A pool cleaner's lid is to stay shut when the machine climbs or is turned over, yet open to a finger's pull; 30,000 catches a year do this, wet with chlorinated water. Taking the upper edge of the lid's rear lip as datum, the catch stands on a flat tray 7.5 mm lower, which has two bosses for 2.9 mm thread-forming screws 6.4 mm behind the lip and 35 mm to each side of the middle. The lip is 2.5 mm thick and swings about a hinge 156 mm ahead of the datum and 14.1 mm above it, so its lower edge passes the catch 0.35 mm behind the datum. A catch that reaches 1.5 mm over the lip must therefore give way by 1.85 mm each time.

The catch has to spring 1.85 mm at every opening, so it is one acetal moulding that serves as its own spring. An upright bar, 12.6 mm high and 1.6 mm thick at its foot, spans 60 mm between two screwed feet. It stands 0.4 mm clear of the tray so that it can bow rearward.

With both ends held, the strain at 1.85 mm is 12 × 1.6 × 1.85/60² = 1.0%, which acetal bears repeatedly. The force at the nose is then at most about 15 N, and less because the feet hold only the bar's lower edge.

The nose is 10 mm wide and reaches 1.5 mm over the lip. Its underside slopes at 35°, so an upward pull pushes the bar back and no release button is needed. Its top slopes too, and the lid snaps shut when pressed down.

The part in build123d (millimetres):

```python
"""Lid catch. A spring bar whose nose lies 1.5 over the lid's rear lip.
x points forward, y left and z up; the lip's upper edge lies at x = -127.6, z = 231.5."""

import math
from build123d import *

WALL = 2.5
SIDES = (1, -1)  # left, right
CLEAR_SMALL = 3.3
LID_PLAN = ((39, 62, 480), (23, 127, 4), (-30, 124.6, 2), (-25, 101, 3), (-121, 92, 30), (-128, 45, 200))
SCOOP_Z = 231.5
TRAY_Z = 224
CATCH_SCREW = (-134, 35)


def spot(axis, u, v, w):
    """The point (u, v) of a sketch across that axis, w along it: z has (x, y), y has (x, z), x has (y, z)."""
    return Vector({"z": (u, v, w), "y": (u, w, v), "x": (w, u, v)}[axis])


def rect(u0, u1, v0, v1, r=0):
    return [(u0, v0, r), (u1, v0, r), (u1, v1, r), (u0, v1, r)]


def left_and_right(*places):
    return [(x, side * y) for x, y in places for side in SIDES]


def chain(points):
    """Lines through the points; a pair (via, end) gives an arc."""
    edges, here = [], points[0]
    for step in [*points[1:], points[0]]:
        end = step[1] if isinstance(step, tuple) else step
        if (end - here).length > 1e-6:
            edges.append(Edge.make_three_point_arc(here, *step) if isinstance(step, tuple) else Edge.make_line(here, end))
        here = end
    return Wire(edges)


def outline(corners, axis, w, grow=0):
    """A polygon of (u, v, corner radius), grown by so much all round."""
    flat = [Vector(c[0], c[1]) for c in corners]
    turn = math.copysign(1, sum(a.cross(b).Z for a, b in zip(flat, flat[1:] + flat[:1])))
    points = []
    for k, corner in enumerate(corners):
        come, go = (flat[k] - flat[k - 1]).normalized(), (flat[(k + 1) % len(flat)] - flat[k]).normalized()
        out = Vector(come.Y + go.Y, -come.X - go.X) * turn
        tip = flat[k] + out * (grow / (1 + come.dot(go)))
        at = lambda p: spot(axis, p.X, p.Y, w)
        if len(corner) > 2 and corner[2]:
            r = max(corner[2] + grow * turn * math.copysign(1, come.cross(go).Z), 0.2)
            half = math.acos(come.dot(go)) / 2
            points += [at(tip - come * r * math.tan(half)),
                       (at(tip + (go - come).normalized() * (r / math.cos(half) - r)), at(tip + go * r * math.tan(half)))]
        else:
            points.append(at(tip))
    return chain(points)


def slab(corners, axis, w0, w1, grow=0, grow_end=None):
    """The outline drawn out along the axis from w0 to w1; a different growth at the end gives draft."""
    if grow_end is None:
        return Solid.extrude(Face(outline(corners, axis, w0, grow)), spot(axis, 0, 0, w1 - w0))
    return Solid.make_loft([outline(corners, axis, w0, grow), outline(corners, axis, w1, grow_end)], ruled=True)


def post(axis, u, v, w0, w1, d, d_end=None):
    plane = Plane(spot(axis, u, v, w0), z_dir=spot(axis, 0, 0, w1 - w0))
    return Solid.make_cylinder(d / 2, abs(w1 - w0), plane) if d_end is None else Solid.make_cone(d / 2, d_end / 2, abs(w1 - w0), plane)


def other_side(shape):
    return shape.mirror(Plane.XZ)


def pair(*shapes):
    return [*shapes, *map(other_side, shapes)]


x, y = CATCH_SCREW
lip, slope = LID_PLAN[-1][0] + 0.4, math.tan(math.radians(35))
with BuildPart() as catch:
    add(slab([(lip - 3.3, TRAY_Z + 0.4), (lip - 1.7, TRAY_Z + 0.4), (lip - 1.85, SCOOP_Z + 5.5), (lip - 3.15, SCOOP_Z + 5.5)], "y", -y + 3.5,
             y - 3.5))
    add(slab([(lip - 2.5, SCOOP_Z - 2.5 * slope), (lip + 1.5, SCOOP_Z + 1.5 * slope), (lip + 1.45, SCOOP_Z + 1.5), (lip - 2.5, SCOOP_Z + 5.4)],
             "y", -5, 5))
    add(pair(slab(rect(x - 4, lip - 1.5, y - 5, y + 4, 1), "z", TRAY_Z, TRAY_Z + WALL)))
    add([post("z", u, v, TRAY_Z - 1, TRAY_Z + 4, CLEAR_SMALL) for u, v in left_and_right(CATCH_SCREW)], mode=Mode.SUBTRACT)

result = catch.part
```
